The front of a toy robot's sound sensor is also its mouth. This cap closes the sensor's housing and lets sound in to a microphone behind a foam block of 15 x 15 x 8 mm, which it has to hold. Measure from the centre of the housing's mouth, which is 17.1 mm square inside. Ahead of it there is room for 20 x 20 x 7 mm. Inside, windows 6.4 mm wide lie in the top and bottom walls, 1.2 to 2.9 mm deep. The sensor's board is 16.2 mm wide and 1.6 mm thick; its lower face is 2.0 mm above the centre, its front edge 3.0 mm deep, and that edge needs support. The rails that guide the board's sides, above and below it, start 5.1 mm deep, except the lower one on the right, looking in, which starts 26.5 mm deep, behind a socket. Children handle it indoors and must be able to see the board. We need 30,000 a year.

The cap snaps in, so it needs no screws: a 17.0 mm square lip goes 2.8 mm into the housing, and a sloped barb above and below catches in the windows. It is moulded in clear ABS, with four slides for the barbs and flanks.

Six slots, each 2.6 mm high, make the mouth, in three rows either side of a 4.8 mm centre bar. They open about 73 mm² into the hollow through the front wall, and run out through the sides, where they open about 42 mm² more. The front wall is 1.2 mm thick.

The hollow is 14.6 mm square at its open end and narrows a little toward the front, so the 15 mm foam is held by its own squeeze.

Two pairs of prongs reach 2 mm beyond the lip and take the board's front edge in a 1.7 mm gap. Their tips are bevelled, so they find the board while the cap is pushed on.

The model, in build123d:

```python
"""Grille cap. The centre of the housing's mouth is at (0, -13, 0); +y points into the housing, +z up."""

from build123d import *

GRID = 10.0
GAP = 0.05  # play on each side: of the cap in its room, the lip in the mouth, the board between the prongs
HALF = GRID - GAP
EDGE = 0.3
SHELL = 1.4  # wall of the housing
INSIDE = HALF - SHELL
CORNER = SHELL / 2  # radius of the housing's inside corners
DRAFT = 0.6
BOARD = 1.6
LONG_SEAM = -13.0
LONG_BOARD_Z = 2.0
FORK = 2.0
GRILLE_SLOTS = (-6.0, 0.0, 6.0)
GRILLE_SLOT = 2.6
GRILLE_BAR = 2.4
LIP, LIP_LONG, CATCH, CATCH_WIDE, CATCH_AT = INSIDE - GAP, 2.8, 0.45, 6.0, 1.2  # the caps snap into their housings
CAP_INSIDE = GAP - 2 * GRID + 1.2
SUB = Mode.SUBTRACT
WAY = {"+x": Vector(1, 0, 0), "-x": Vector(-1, 0, 0), "+y": Vector(0, 1, 0), "-y": Vector(0, -1, 0), "+z": Vector(0, 0, 1), "-z": Vector(0, 0, -1)}


def bar(x, y, z, mode=Mode.ADD):
    """A box between two limits on each axis; a single number reaches that far to both sides."""
    limits = [sorted(v) if isinstance(v, tuple) else (-v, v) for v in (x, y, z)]
    with Locations(tuple((a + b) / 2 for a, b in limits)):
        Box(*(b - a for a, b in limits), mode=mode)


def plane_at(at, way):
    return Plane(Vector(at), x_dir=(0, 1, 0) if "x" in way else (1, 0, 0), z_dir=WAY[way])


def prism(at, way, wide, high, long, mode=Mode.ADD, taper=0, corner=0):
    with BuildSketch(plane_at(at, way)) as sketch:
        RectangleRounded(wide, high, corner) if corner else Rectangle(wide, high)
    extrude(sketch.sketch, long, dir=WAY[way], taper=taper, mode=mode)


def outline(plane, points):
    with BuildSketch(plane) as sketch:
        Polygon(*points, align=None)
    return sketch.sketch


def cap_lip(seam, way):
    """A square lip that reaches from the seam into the housing, with a barb above and below."""
    prism((0, seam, 0), "+y" if way > 0 else "-y", 2 * LIP, 2 * LIP, LIP_LONG, corner=CORNER)
    for s in (-1, 1):
        barb = [(CATCH_AT + 0.15, LIP), (CATCH_AT + 0.15, LIP + CATCH), (CATCH_AT + 0.5, LIP + CATCH), (LIP_LONG, LIP)]
        extrude(outline(Plane.YZ, [(seam + way * y, s * z) for y, z in barb]), CATCH_WIDE / 2, both=True)


def cap_hollow():
    with BuildPart() as hollow:
        prism((0, LONG_SEAM + LIP_LONG, 0), "-y", 2 * (LIP - 1.2), 2 * (LIP - 1.2), LONG_SEAM + LIP_LONG - CAP_INSIDE, taper=DRAFT)
    return hollow.part


def long_cap(*windows):
    """Each window in the front: its middle, width, height and depth."""
    front = GAP - 2 * GRID
    with BuildPart() as cap:
        bar(HALF, -front, HALF)
        chamfer(cap.edges(), EDGE)
        bar(HALF, (LONG_SEAM, -front), HALF, SUB)
        cap_lip(LONG_SEAM, 1)
        add(cap_hollow(), mode=SUB)
        for s in (-1, 1):  # two forks hold the board's front edge
            for up, face in ((-1, LONG_BOARD_Z - GAP), (1, LONG_BOARD_Z + BOARD + GAP)):
                prong = [(LONG_SEAM + LIP_LONG + y, face + up * z) for y, z in ((0, 0), (FORK - 0.7, 0), (FORK, 0.4), (FORK, 1.6), (0, 1.6))]
                extrude(outline(Plane.YZ.offset(s * (LIP - 1.2)), prong), 1.2 - GAP, dir=(s, 0, 0))
        for (x, z), wide, high, deep in windows:
            prism((x, front, z), "+y", wide, high, deep, SUB, taper=DRAFT)
    return cap.part


result = long_cap(*[((s * (GRILLE_BAR + GRID / 2), z), GRID, GRILLE_SLOT, 4) for z in GRILLE_SLOTS for s in (-1, 1)])
```
